The head of this lamp rolls about the end of its upper arm. Your part is the fixed half of that swivel, on the arm tube (7 × 1), with a 4.5 mm wire sleeve running through it.

Take z = 0 where the springs bear, with z pointing away from the arm. In order, the turning stack is: two disc springs, 12.5 × 7.2, which give 120 N when squeezed to 1.0 mm together; a 0.2 shim; the head's sleeve, bored 7 mm and 7 long; a 0.5 thrust washer; then a retainer ring 4 mm long with a 2 mm stop tab on its far face, bored 6.5, which must stay put for good.

The head weighs 0.28 kg and the swivel slips at 0.22 N m. The spring force should come right without adjustment. It gets warm here. 20,000 a year.

The stack adds up to 1.0 + 0.2 + 7 + 0.5 = 8.7 mm. I put a shoulder exactly there for the retainer to be pressed against, so two turned lengths set the 120 N and nobody has to adjust it.

The journal between is 6.94 mm for the 7 mm bore. Beyond the shoulder a knurled tail, 6.54 mm across, grips the retainer. It is 6 mm long and so lines the stop tab as well, which keeps the wires off it. A 5 mm bore leaves 0.77 mm of wall in the tail, and its mouth is eased by 0.3 mm.

On the arm side a 9 mm collar, 6.8 long, gives the springs' inner edge a face. It holds the tube in a 7.1 mm socket 4.5 deep, which leaves 0.95 mm of wall for brazing.

It is turned from free-cutting steel, with journal and press seat cut in one chucking. Nickel covers the visible part but not the bearing.

The model, in FreeCAD:

```python
"""Swivel spigot. Here z = 0 is its arm end; the springs bear at z = 6.8."""

import FreeCAD as App
import Part
from FreeCAD import Vector

WIRE_BORE = 5
BORE_EDGE = 0.3
TUBE_D = 7
EDGE = 0.4
PLAY = 0.06
BRAZE_GAP = 0.1
FERRULE_D = 9
FERRULE_L = 6.8
ROLL_SPRING_FREE = 0.75
ROLL_SET, SHIM_T = 0.25, 0.2  # 120 N and 0.22 N m
FERRULE_SOCKET, BEARING_D, BEARING_L, THRUST_T, TAIL_D = 4.5, 7, 7, 0.5, 6.5
RETAINER_L = 4
GRIP = 0.04
TAB_H = 2
MOUTH_AT = FERRULE_L + 2 * (ROLL_SPRING_FREE - ROLL_SET) + SHIM_T
SPIGOT_STEP = MOUTH_AT + BEARING_L + THRUST_T
SPIGOT_L = SPIGOT_STEP + RETAINER_L + TAB_H  # the tail keeps the wires from the tabs

ferrule = Part.makeCylinder(FERRULE_D / 2, FERRULE_L)
journal = Part.makeCylinder(
    (BEARING_D - PLAY) / 2, SPIGOT_STEP - FERRULE_L, Vector(0, 0, FERRULE_L)
)
tail_r = (TAIL_D + GRIP) / 2  # straight knurl, drawn plain
tail = Part.makeCylinder(
    tail_r, SPIGOT_L - SPIGOT_STEP - EDGE / 2, Vector(0, 0, SPIGOT_STEP)
)
tail_end = Part.makeCone(
    tail_r, tail_r - EDGE / 2, EDGE / 2, Vector(0, 0, SPIGOT_L - EDGE / 2)
)
spigot = ferrule.fuse(journal).fuse(tail).fuse(tail_end)

spigot = spigot.cut(Part.makeCylinder(WIRE_BORE / 2, SPIGOT_L))
spigot = spigot.cut(
    Part.makeCone(
        WIRE_BORE / 2,
        WIRE_BORE / 2 + BORE_EDGE,
        BORE_EDGE,
        Vector(0, 0, SPIGOT_L - BORE_EDGE),
    )
)
spigot = spigot.cut(Part.makeCylinder((TUBE_D + BRAZE_GAP) / 2, FERRULE_SOCKET))

result = spigot.removeSplitter()
Part.show(result)
```
